Each wrist joint of a robot arm turns the next link through this piece, and the joint must come off whole while the link's screws stay in their threads. From the joining face as datum, the link has a Ø67 bore and, at thirteen even places on a Ø75 circle, a Ø3 dowel and twelve M3 hexagon screws with Ø6 washers, each pulling 2.5 kN. On the other side, at 8.5 mm, lies a gear ring of Ø51 bore and Ø66 outside, held by sixteen M3 screws on Ø60 that enter from the link's side. A Ø25 × 4 shaft seal sits from 5.5 to 9.5 mm, and a Ø10 cable tube is pressed in from 5.5 mm down to −2 mm. The housing, Ø90, ends at 8.5 mm, and a PTFE ring of Ø84 bore stands in the gap from 3.5 mm. A braked stop sends 135 Nm through; 6,000 a year.

The screws can't leave their threads, so the flange has keyholes. The Ø6 washers pass Ø6.8 eyes, and a 10° twist brings the screws into 3.4 mm slots. That twist is 6.5 mm at the screw circle, just over the 6.4 mm at which washer and eye stop overlapping, so each washer bears fully beside its slot. A thirteenth slot ends against the dowel and sets the angle.

Friction holds 12 × 2500 × 0.15 × 0.0375 = 169 Nm, above the 135 Nm stop.

The flange is turned from 6061-T6 bar, so that its centring diameters can be cut true to each other: the Ø66.85 pilot, the Ø50.96 spigot in the gear ring, the seal's pocket and the cable tube's bore. Holes and keyholes follow, then anodising.

The plate is 5 mm thick. That leaves 3.5 mm below the housing for a thin spanner. Its rim steps down to Ø84 at 3.5 mm to seat the PTFE ring.

The model, in FreeCAD:

```python
"""Small output flange."""

import math

import FreeCAD as App
import Part
from FreeCAD import Vector

SLIP = 0.04
PILOT_PLAY = 0.15
LEAD_IN, BREAK = 0.5, 0.3
CLEARANCE = {2: 2.4, 2.5: 2.9, 3: 3.4, 4: 4.5, 5: 5.5, 6: 6.6}
FLANGE_PLATE = 5
PILOT_DEPTH = 3
KEYHOLE_EYE, GUIDE_PLAY = {3: 6.8, 4: 8.6, 6: 12.2}, 0.5
FLANGE_EDGE = 3.5
SLIDE_RING = 1.5
SPLINE_PILOT = 1.5
SEAL_POCKET = 4.5
CABLE_TUBE_WALL = 1
CABLE_TUBE_STOP = 1

# the bolted face between two modules; twist: degrees along a keyhole
face_count, face_circle, face_d = 12, 75, 3
pilot, dowel, twist = 67, 3, 10

radius = 45
pitch_d, boss, spline_d = 50, 8.5, 66
inner_count, inner_circle, inner_d = 16, 60, 3
output_seal_outside = 25
tube_d = 10
flange_top = boss + SPLINE_PILOT

Z = Vector(0, 0, 1)


def polar(radius, degrees):
    return Vector(radius * math.cos(math.radians(degrees)), radius * math.sin(math.radians(degrees)), 0)


def circle_of(count, circle):
    """Where a ring of screws stands; +x lies between two of them."""
    return [polar(circle / 2, (k + 0.5) * 360 / count) for k in range(count)]


def places_of(count):
    """The angles of a bolted face's even places: the dowel has the first, on +x, so that a flange goes on one way only, and the screws the others."""
    return [k * 360 / (count + 1) for k in range(count + 1)]


def chamfered(corners):
    """The corners (radius, z) of a half section; a third number chamfers that corner."""
    points = []
    for before, corner, after in zip(corners[-1:] + corners, corners, corners[1:] + corners[:1]):
        here = Vector(corner[0], 0, corner[1])
        if len(corner) > 2:
            for other in (before, after):
                along = Vector(other[0], 0, other[1]) - here
                points.append(here + along * (corner[2] / along.Length))
        else:
            points.append(here)
    return points


def slot_arc(width, start=0):
    """The slot at the face's first place, along the circle of its screws."""
    middle_r, end = face_circle / 2, start + twist
    inner_r, outer_r = middle_r - width / 2, middle_r + width / 2
    halfway = (start + end) / 2
    end_tip = polar(middle_r, end) + polar(width / 2, end + 90)
    start_tip = polar(middle_r, start) + polar(width / 2, start - 90)
    arcs = [
        Part.Arc(polar(outer_r, start), polar(outer_r, halfway), polar(outer_r, end)),
        Part.Arc(polar(outer_r, end), end_tip, polar(inner_r, end)),
        Part.Arc(polar(inner_r, end), polar(inner_r, halfway), polar(inner_r, start)),
        Part.Arc(polar(inner_r, start), start_tip, polar(outer_r, start)),
    ]
    outline = Part.Wire([arc.toShape() for arc in arcs])
    return Part.Face(outline).extrude(Z * FLANGE_PLATE)


def keyholes():
    """A keyhole for each screw, and the guide slot of the dowel."""
    eye = Part.makeCylinder(KEYHOLE_EYE[face_d] / 2, FLANGE_PLATE)
    eye.rotate(Vector(), Z, twist - 90)  # the seam lies in the mouth of the slot
    eye.translate(polar(face_circle / 2, twist))
    keyhole = slot_arc(CLEARANCE[face_d]).fuse(eye).removeSplitter()
    holes = [keyhole.rotated(Vector(), Z, angle) for angle in places_of(face_count)[1:]]
    # The guide slot is wider than the dowel, and set on so far that its end touches it.
    holes.append(slot_arc(dowel + GUIDE_PLAY, math.degrees(GUIDE_PLAY / face_circle)))
    return holes


def output_flange_corners():
    pilot_r, step_r, boss_r = (pilot - PILOT_PLAY) / 2, radius - 2 * SLIDE_RING, spline_d / 2 - 0.5
    spline_bore_r = pitch_d / 2 + 0.5
    spigot_r, seal_r, tube_r = spline_bore_r - SLIP / 2, output_seal_outside / 2, tube_d / 2
    mouth_r, stop, pocket = tube_d / 2 - CABLE_TUBE_WALL, CABLE_TUBE_STOP - PILOT_DEPTH, flange_top - SEAL_POCKET
    return [(mouth_r, -PILOT_DEPTH, BREAK), (pilot_r, -PILOT_DEPTH, LEAD_IN), (pilot_r, 0), (radius - 0.2, 0, BREAK), (radius - 0.2, FLANGE_EDGE, BREAK),
            (step_r, FLANGE_EDGE), (step_r, FLANGE_PLATE, BREAK), (boss_r, FLANGE_PLATE), (boss_r, boss, BREAK), (spigot_r, boss), (spigot_r, flange_top, BREAK),
            (seal_r, flange_top, LEAD_IN), (seal_r, pocket), (tube_r, pocket, LEAD_IN), (tube_r, stop), (mouth_r, stop)]


def output_flange():
    """The last piece of the gear's side: screws from its pilot face clamp it and the circular spline to the inner race. By its keyholes the joint twists on and off whole."""
    points = chamfered(output_flange_corners())
    section = Part.Face(Part.makePolygon(points + points[:1]))
    part = section.revolve(Vector(), Z, 360)
    screw_holes = [
        Part.makeCylinder(CLEARANCE[inner_d] / 2, PILOT_DEPTH + flange_top, place - Z * PILOT_DEPTH)
        for place in circle_of(inner_count, inner_circle)
    ]
    return part.cut(keyholes() + screw_holes)


result = output_flange()
Part.show(result)
```
